Design the top cover of a pool cleaner, over a button, a charging socket and four lamps. Datum: the shell's floor, at mid-plan, nose toward −y.

The cover sits in a rounded recess, y −112 to 100 and up to x ±92. A separate U-shaped trim fills the recess's front and sides; its inner edge runs from y −99 on the centre line to x ±83, and it ends near y 0. Screws 2.9 × 9.5 come up at (±59, ±80), through 3.2 mm holes in seats 8.5 mm high, and stand 7 mm out of them. Four bosses 8 mm high stand at (±80, ±26); a pod hangs from them, and its lid carries button and socket. Pod and lid are each held by 2.9 mm screws in 3.2 mm holes.

The button, Ø19, is at (0, 7) and its top is at 30.5. The socket at (−33, 5) needs a 19 mm hole; a screw cap with a 26 mm skirt hides it, 30.2 above the floor. A light window 42 × 8 lies lengthwise at (0, −31.5). Air below must escape as the robot sinks. It bears only finger pressure, in sun and chlorine. Yearly need: 30,000.

Nothing heavy rests on the cover, so it is a hood open at the bottom, 2.6 mm thick, with a crown about 30 mm above the floor. That brings its face just under the button's top. ASA suits the sun, and the open shape comes off a plain core without slides.

Four bosses inside stand on the 8.5 mm seats and take thread-forming screws from below, so the face stays clean. The edge keeps 0.3 mm from the recess. Two notches in it clear the bosses at (±80, −26), with 0.3 mm above them. The other two bosses stand free inside the hood.

The button's hole is 20.5 mm, which leaves 0.75 mm all round: 0.45 for the screws and 0.3 for the mouldings' own spread. Cover, pod and lid can each shift 0.15 mm on their screws, 0.45 mm together. A 19.4 mm hole would leave 0.2 mm, which is 0.25 mm less than the screws alone can take up, and the button would then rub and might stick. Air would collect under the crown and hold the robot up, so a 5 mm notch opens out of the socket's hole. It reaches 12 mm from the cap's centre. The skirt reaches 13 mm, so the notch is hidden but the air still gets out beneath.

The model, in CadQuery:

```python
"""Deck. z counts from 138 mm below the shell's floor, which is at PLATE_Z."""

import math
import cadquery as cq

PANEL = 2.6  # the deck's wall
GAP = 0.3  # between mouldings
DRAFT, LEAST_DRAFT = math.tan(math.radians(0.7)), math.tan(math.radians(0.52))
BOSS_D = 6.4
PILOT_D = 2.3
WELL = [(0, -112, 160), (36, -109, 159), (67, -102, 158), (86, -87, 157), (92, -64, 158), (92, -34, 158), (90, 0, 158), (88, 33, 156), (86, 63, 154), (80, 86, 152), (64, 97, 151), (33, 100, 152), (0, 100, 153)]
PLATE_Z = 138
CROWN = [(-121, 158), (-92, 164.7), (-52, 168.3), (-12, 168), (28, 166.7), (58, 164.5), (84, 161), (97, 157), (107, 149)]  # (y, z) on the centre line
CROWN_R = 455  # across
TRIM_INSIDE = [(0, -99), (33, -97), (60, -90), (75, -77), (82, -57), (83, -31), (82, -3), (74, 23), (40, 43), (0, 48)]
TRIM_END = [(70, -17, 0), (86.5, 0, 2), (110, 0, 0)]
BUTTON_AT = (0, 7)
BUTTON_D = 19
CAP_AT = (-33, 5)
CAP_HOLE, VENT_D = 19, 5  # the deck's hole under the socket's cap, and the notch that lets the air out so that the robot sinks
LIGHT_Y, LIGHT_L, LIGHT_W = -31.5, 42, 8
DECK_SCREWS, DECK_SEAT = [(x, y) for x in (-59, 59) for y in (-80, 80)], 146.5
POD_HANGERS, HANGER_H = [(x, y) for x in (-80, 80) for y in (-26, 26)], 8
BUTTON_SEAT = 158


def post(at, d, length, draft=DRAFT):
    """A round post, d across at its start, that widens upward."""
    return cq.Solid.makeCone(d / 2, d / 2 + length * draft, length, cq.Vector(*at), cq.Vector(0, 0, 1))


def both(half):
    """The corners of a right half, and of its mirror image."""
    return [*half, *[(-c[0], *c[1:]) for c in half[::-1] if c[0]]]


def outline(corners, z, grow=0.0):
    """A closed wire through corners (x, y, radius), anticlockwise, grown outward; only convex corners are rounded."""
    bends = []
    for before, (x, y, radius), after in zip(corners[-1:] + corners, corners, corners[1:] + corners[:1]):
        come = (cq.Vector(x, y) - cq.Vector(*before[:2])).normalized()
        go = (cq.Vector(*after[:2]) - cq.Vector(x, y)).normalized()
        turn = math.atan2(come.cross(go).z, come.dot(go))
        out = cq.Vector(come.y + go.y, -come.x - go.x).normalized()
        corner = cq.Vector(x, y, z) + out * (grow / math.cos(turn / 2))
        r = radius + grow if radius else 0
        leg, rise = r * math.tan(abs(turn) / 2), r / math.cos(turn / 2) - r
        bends.append([corner - come * leg, corner - out * rise, corner + go * leg] if r else [corner])
    edges = []
    for bend, following in zip(bends, bends[1:] + bends[:1]):
        if len(bend) == 3:
            edges.append(cq.Edge.makeThreePointArc(*bend))
        edges.append(cq.Edge.makeLine(bend[-1], following[0]))
    return cq.Wire.assembleEdges(edges)


def tangents(half):
    full = [(-half[1][0], half[1][1]), *half, (-half[-2][0], half[-2][1])]
    return [(cq.Vector(*b) - cq.Vector(*a)).normalized() for a, b in zip(full, full[2:])]


def inset(half, by, z):
    """A half plan, moved inward and set at a height."""
    plan = [p[:2] for p in half]
    return [(x - by * t.y, y + by * t.x, z) for (x, y), t in zip(plan, tangents(plan))]


def ring(half):
    """A smooth closed curve through a right half and its mirror image."""
    points = [cq.Vector(*p) for p in half]
    points += [cq.Vector(-p.x, p.y, p.z) for p in points[-2:0:-1]]
    count = len(points)
    curve = cq.Edge.makeSpline(points, periodic=True, parameters=list(range(count + 1)))
    slopes = [cq.Vector(curve._geomAdaptor().DN(k, 1)) for k in range(count)]
    arcs = [[(k + j) % count for j in range(3)] for k in range(1, count, 2)]
    return cq.Wire.assembleEdges([
        cq.Edge.makeSpline([points[k] for k in arc], tangents=[slopes[arc[0]], slopes[arc[-1]]], parameters=[0, 1, 2], scale=False)
        for arc in arcs
    ])


def plan_prism(half, z0, z1, by=0.0, draft=DRAFT):
    """A smooth plan drawn upward; with draft it narrows as it rises."""
    return cq.Solid.makeLoft([ring(inset(half, by, z0)), ring(inset(half, by + draft * (z1 - z0), z1))], True)


def pilot(at, length, d=PILOT_D):
    """The hole for a thread-forming screw, from its mouth inward."""
    return post(at, d + 0.08, length, -LEAST_DRAFT)


def screw_boss(at, length, d=BOSS_D, hole=PILOT_D):
    return post(at, d, length).cut(pilot(at, length, hole))


def dome(sink):
    """All that lies sink or more below the deck's crown."""
    points = []
    for before, (y, z), after in zip(CROWN[:1] + CROWN, CROWN, CROWN[1:] + CROWN[-1:]):
        t = cq.Vector(after[0] - before[0], after[1] - before[1]).normalized()
        points.append((y + sink * t.y, z - sink * t.x))
    axis_z = 170 - CROWN_R
    return (
        cq.Workplane("YZ")
        .spline(points)
        .lineTo(points[-1][0], 120)
        .lineTo(points[0][0], 120)
        .close()
        .revolve(30, (0, axis_z), (1, axis_z))
        .rotate((0, 0, axis_z), (0, 1, axis_z), -15)
    )


def trim_zone(grow, floor):
    """The U-shaped place of the deck's trim, and all outside it."""
    corners = both([(110, -140, 0), *TRIM_END[::-1]])
    z0, z1 = floor - 1, 181
    zone = cq.Solid.makeLoft([outline(corners, z0, grow), outline(corners, z1, grow + DRAFT * (z1 - z0))], True)
    return zone.cut(plan_prism(TRIM_INSIDE, floor - 2, 182, grow))


def deck_form(wall):
    floor = PLATE_Z - wall
    return (
        cq.Workplane(obj=plan_prism(WELL, floor, 180, GAP + wall))
        .cut(cq.Workplane(obj=trim_zone(wall, floor)))
        .intersect(dome(wall))
    )


def deck_notches():
    """Over the pod's front bosses."""
    depth = HANGER_H + GAP + 1
    spread = 2 * 0.03 * depth
    notch = (
        cq.Workplane("XY", origin=(0, 0, PLATE_Z + HANGER_H + GAP))
        .rect(10, 7.2)
        .workplane(offset=-depth)
        .rect(10 + spread, 7.2 + spread)
        .loft(ruled=True)
    )
    return [notch.translate((x, y, 0)) for x, y in POD_HANGERS if y < 0]


def make_deck():
    room = deck_form(PANEL)
    for x, y in DECK_SCREWS:
        room = room.cut(cq.Workplane(obj=screw_boss((x, y, DECK_SEAT), 18)))
    deck = deck_form(0).cut(room)
    for notch in deck_notches():
        deck = deck.cut(notch)
    return (
        deck.copyWorkplane(cq.Workplane("XY", origin=(0, 0, BUTTON_SEAT)))
        .moveTo(*BUTTON_AT)
        .circle(BUTTON_D / 2 + 0.75)  # 0.45 for the screws' play in cover, pod and lid, 0.3 for the mouldings' spread
        .cutBlind(15)
        .moveTo(*CAP_AT)
        .circle(CAP_HOLE / 2)
        .cutBlind(15)
        .moveTo(CAP_AT[0] + CAP_HOLE / 2, CAP_AT[1])  # vent under the cap's skirt
        .circle(VENT_D / 2)
        .cutBlind(15)
        .moveTo(0, LIGHT_Y)
        .slot2D(LIGHT_L, LIGHT_W, 90)
        .cutBlind(15)
    )


result = make_deck()
```
